The cross slide of a jig grinder travels 267 mm along its base and must lock by hand anywhere, against 50 N from the wheel, without being pushed sideways. Measured from the base's top edge, a 30 mm wide clamp shoe on the slide grips whatever stands more than 4 mm above that edge, presses it on the slide's flank, and has its screw in the way from 20 mm up; the base's flank lies in the same plane, with a pad that reaches 34 mm down. This part, fixed to the base, gives the shoe its hold and shows the slide's place in tenths of an inch, among oil and grinding dust, in 120 machines a year.

The part has to be stiff along the travel and soft across it. A thin strip does both: 0.91 mm spring steel, laser-cut, bends to any small step between the two flanks when the shoe pinches it.

The shoe sweeps 267 + 30 = 297 mm, so the strip is 330 mm long. Its two M4 screws sit 159 mm from the middle, beyond the shoe's reach. It stands 18 mm above the base's edge, which gives the shoe 14 mm to grip and stays under the clamp screw. It reaches 11 mm below the edge for fixing.

The scale is engraved in the same piece: 105 lines at 2.54 mm, each tenth one 7 mm long and the others 4 mm. The lines start 1.5 mm below the shoe, so it neither hides nor rubs them. The shoe's middle has no mark, so the slide is read at one edge of the shoe, 15 mm from it. If the lines were centred on the strip, that edge would run 16 mm past the last one. The whole scale therefore stands 15 mm toward the end on that side: its lines run from -117 to 147 mm from the strip's middle and the edge from -118.5 to 148.5 mm, which is less than one division beyond them at either end.

The part in CadQuery (millimetres):

```python
"""Cross strap. y = 0 lies at the base's top edge and y points down; z points away from the flank."""

import cadquery as cq

Y_TRAVEL = 267
SCREW_LEAD = 2.54
SCALE_LS = (480, 330)
STRAP_T = 0.91
CLEARANCE = 4.5
SHOE_HALF = 15  # from the clamp shoe's middle to the edge at which the scale is read


def clamp_strap(k):
    length = SCALE_LS[k]
    return (
        cq.Workplane("XY")
        .center(0, -3.5)
        .rect(length, 29)
        .extrude(STRAP_T)
        .edges("|Z")
        .fillet(2)
        .faces(">Z")
        .workplane(origin=(0, 0, 0))
        .pushPoints([(-(length / 2 - 6), 6), (length / 2 - 6, 6)])
        .hole(CLEARANCE)
    )


def rule_ticks(travel, edge, way, top):
    """One engraved line for each turn of the leadscrew, each tenth one longer."""
    count = int(travel / 2 / SCREW_LEAD)
    lines = cq.Workplane("XY", origin=(0, 0, top))
    for length in (4, 7):
        points = [
            (k * SCREW_LEAD, edge + way * (0.5 + length / 2))
            for k in range(-count, count + 1)
            if (k % 10 == 0) == (length == 7)
        ]
        lines = lines.pushPoints(points).rect(0.3, length)
    return lines.extrude(-0.3)


# also the cross slide's reference rule, read at the clamp shoe's edge toward +x
scale = rule_ticks(Y_TRAVEL, -3, 1, STRAP_T).translate((SHOE_HALF, 0, 0))
result = clamp_strap(1).cut(scale)
```
